- Links a vertical ram to a plate gripper whose body stands ahead of the ram, so that the plate hangs under the ram's axis.
- Datum: the ram's axis, with y to the rear.
- Above: a 32 mm flange, 4 mm thick. Its M3 screws are at (0, ±12.5), its 3 mm dowel holes at (8.84, 8.84) and (-8.84, -8.84).
- Below: the gripper's body, from y -36 to -18, with M3 threads at (±9.5, -21.5) and 3 mm dowel holes at (±9.5, -28.2).
- A cable drops behind; keep forward of y 20.
- An accessory needs an M3 thread on the right side.
- Load: if the gripper lands on an obstacle, the drive's peak pushes it up with 250 N along the ram's axis.
- The gripper must return to the same place after removal.
- 100 a year.

The worst case is the landing. The 250 N acts 18 mm behind the body's rear edge, so the part sees 4.5 N m. I mill it from 6061, 28 x 53 mm and 12 mm thick. Over 28 x 12 mm that moment gives 6.7 MPa. The body pivots on its rear edge, 3.5 mm from its screws, which puts 4,500 / 3.5 = 1,290 N on the pair, or 640 N each. An M3 stainless screw bears that several times over.

The body's screws go down from the top, in counterbores 4.5 mm deep. The flange's screws find blind M3 threads. Two pressed dowels on each face fix the position, so the gripper returns to it after removal.

The rear edge ends at y 18, ahead of the cable. The right side has the accessory's thread, and the front a small notch at its lower edge. The part is tumbled and anodised.

The model, in build123d:

```python
"""Adapter. The origin is not on the ram's axis: that stands at x -130, y 264, and the underside lies at z 373."""

from math import cos, pi, sin
from typing import NamedTuple
from build123d import *

RIGHT, LEFT, BACK, FRONT, UP, DOWN = (Vector(v) for v in ((1, 0, 0), (-1, 0, 0), (0, 1, 0), (0, -1, 0), (0, 0, 1), (0, 0, -1)))
SIDES = (1, -1)
CUT = Mode.SUBTRACT
STANDING = (Align.CENTER, Align.CENTER, Align.MIN)
THREAD_PITCH = {2: 0.4, 2.5: 0.45, 3: 0.5, 4: 0.7, 5: 0.8, 6: 1, 8: 1.25, 10: 1.5}
CLEARANCE = {2: 2.4, 2.5: 2.9, 3: 3.4, 4: 4.5, 5: 5.5, 6: 6.6, 8: 9, 10: 11}
COUNTERBORE = {2: 4.4, 2.5: 5.2, 3: 6.5, 4: 8.1, 5: 9.5, 6: 11}
CAP = "Cap screw"
FLUSH = "Countersunk screw"
SMALL_DOWEL = 3
DOWEL_DEEP = 5.5
SMALL_SEAT = SMALL_DOWEL - 0.02


class Screws(NamedTuple):
    """A set of like screws: where their heads bear, the way they go in, and how much they pass before the thread."""
    kind: str
    m: float
    length: float
    grip: float
    way: Vector
    at: list

    def on(self, side):
        """The set on the right (1), or its mirror image on the left (-1)."""
        return self._replace(way=Vector(side * self.way.X, self.way.Y, self.way.Z), at=[(side * x, y, z) for x, y, z in self.at])

    def moved(self, place):
        return self._replace(way=(place * Pos(self.way)).position - place.position, at=[tuple((place * Pos(p)).position) for p in self.at])


def row(middle, pitch, count):
    return [middle + pitch * (k - (count - 1) / 2) for k in range(count)]


def span(middle, size):
    return middle - size / 2, middle + size / 2


def grid(xs, ys, zs):
    """Every point that the given coordinates make."""
    xs, ys, zs = (v if isinstance(v, (list, tuple)) else [v] for v in (xs, ys, zs))
    return [(x, y, z) for x in xs for y in ys for z in zs]


RAM_X = -130
RAM_Y = 264
BODY_Y = (228, 246)
BODY_Z = (341, 373)
ADAPTER_Z = (373, 385)
COLLAR_FLANGE = 4
COLLAR_SCREWS = Screws(CAP, 3, 10, COLLAR_FLANGE, DOWN, grid(RAM_X, row(RAM_Y, 25, 2), ADAPTER_Z[1] + COLLAR_FLANGE))
COLLAR_DOWELS = [(RAM_X + k * 12.5 * cos(pi / 4), RAM_Y + k * 12.5 * sin(pi / 4), ADAPTER_Z[1]) for k in SIDES]
ADAPTER_SCREWS = Screws(CAP, 3, 12, 7.5, DOWN, grid(row(RAM_X, 19, 2), 242.5, BODY_Z[1] + 7.5))
ADAPTER_DOWELS = grid(row(RAM_X, 19, 2), 235.8, BODY_Z[1])


def seated(at, way, across=None):
    """The place of a part whose own z points along way."""
    return Plane(at, x_dir=across, z_dir=way).location


def boss(d, at, way, length, start=0.0, mode=Mode.ADD):
    with Locations(*[seated(Vector(p) + way * start, way) for p in at]):
        Cylinder(d / 2, length, align=STANDING, mode=mode)


def hole(d, at, way, depth, start=0.0):
    boss(d, at, way, depth, start, CUT)


def countersink(mouth, d, at, way):
    with Locations(*[seated(p, way) for p in at]):
        Cone(mouth / 2, d / 2, (mouth - d) / 2, align=STANDING, mode=CUT)


def tapped(m, at, way, depth, start=0.0, blind=True):
    """A thread at its major diameter; a blind one has its core hole two pitches deeper."""
    hole(m, at, way, depth, start)
    if blind:
        hole(round(m - THREAD_PITCH[m], 1), at, way, depth + 2 * THREAD_PITCH[m], start)


def passage(screws, sink=0.0):
    """Clearance holes for a set of screws, counterbored by sink."""
    hole(CLEARANCE[screws.m], screws.at, screws.way, screws.grip)
    if screws.kind == FLUSH:
        countersink(2.24 * screws.m, CLEARANCE[screws.m], screws.at, screws.way)
    if sink:
        hole(COUNTERBORE[screws.m], screws.at, -screws.way, sink)


def threads(screws, through=0.0):
    """Tapped holes for a set of screws: blind, or through a wall of that thickness."""
    tapped(screws.m, screws.at, screws.way, through or screws.length - screws.grip + 1.5 * THREAD_PITCH[screws.m], screws.grip, not through)


def dowelled(d, at, way, depth=DOWEL_DEEP):
    """Reamed holes for dowels."""
    hole(d, at, way, depth)


def outline(*corners):
    """A sketch through corners (u, v), rounded where they are (u, v, radius)."""
    with BuildSketch() as shape:
        Polygon(*[c[:2] for c in corners], align=None)
        for u, v, radius in (c for c in corners if len(c) == 3):
            fillet(shape.vertices().sort_by_distance((u, v, 0))[0], radius)
    return shape.sketch


def window(us, vs, radius):
    return Pos(sum(us) / 2, sum(vs) / 2) * Sketch(outline(*[(i * (us[1] - us[0]) / 2, j * (vs[1] - vs[0]) / 2, radius) for i, j in ((-1, -1), (1, -1), (1, 1), (-1, 1))]).faces())


def slab(sketch, axis, limits, mode=Mode.ADD):
    """Extrudes a sketch between two limits on an axis. Its (u, v) are (y, z) along x, (x, z) along y and (x, y) along z."""
    plane, way = {"x": (Plane.YZ, RIGHT), "y": (Plane.XZ, BACK), "z": (Plane.XY, UP)}[axis]
    extrude(Pos(way * min(limits)) * (plane * sketch), amount=abs(limits[1] - limits[0]), dir=way, mode=mode)


with BuildPart() as adapter:
    slab(window(span(RAM_X, 28), (BODY_Y[0] + 1, RAM_Y + 18), 1.5), "z", ADAPTER_Z)
    slab(window(span(RAM_X, 10), (BODY_Y[0] - 9, BODY_Y[0] + 5), 2.2), "z", (ADAPTER_Z[0], ADAPTER_Z[0] + 5), CUT)  # notch in its front
    tapped(3, [(RAM_X + 14, RAM_Y - 6, sum(ADAPTER_Z) / 2)], LEFT, 5)  # takes an accessory
    passage(ADAPTER_SCREWS, 8)
    threads(COLLAR_SCREWS)
    dowelled(SMALL_SEAT, COLLAR_DOWELS, DOWN, ADAPTER_Z[1] - ADAPTER_Z[0])
    dowelled(SMALL_SEAT, ADAPTER_DOWELS, UP, ADAPTER_Z[1] - ADAPTER_Z[0])

result = adapter.part
```
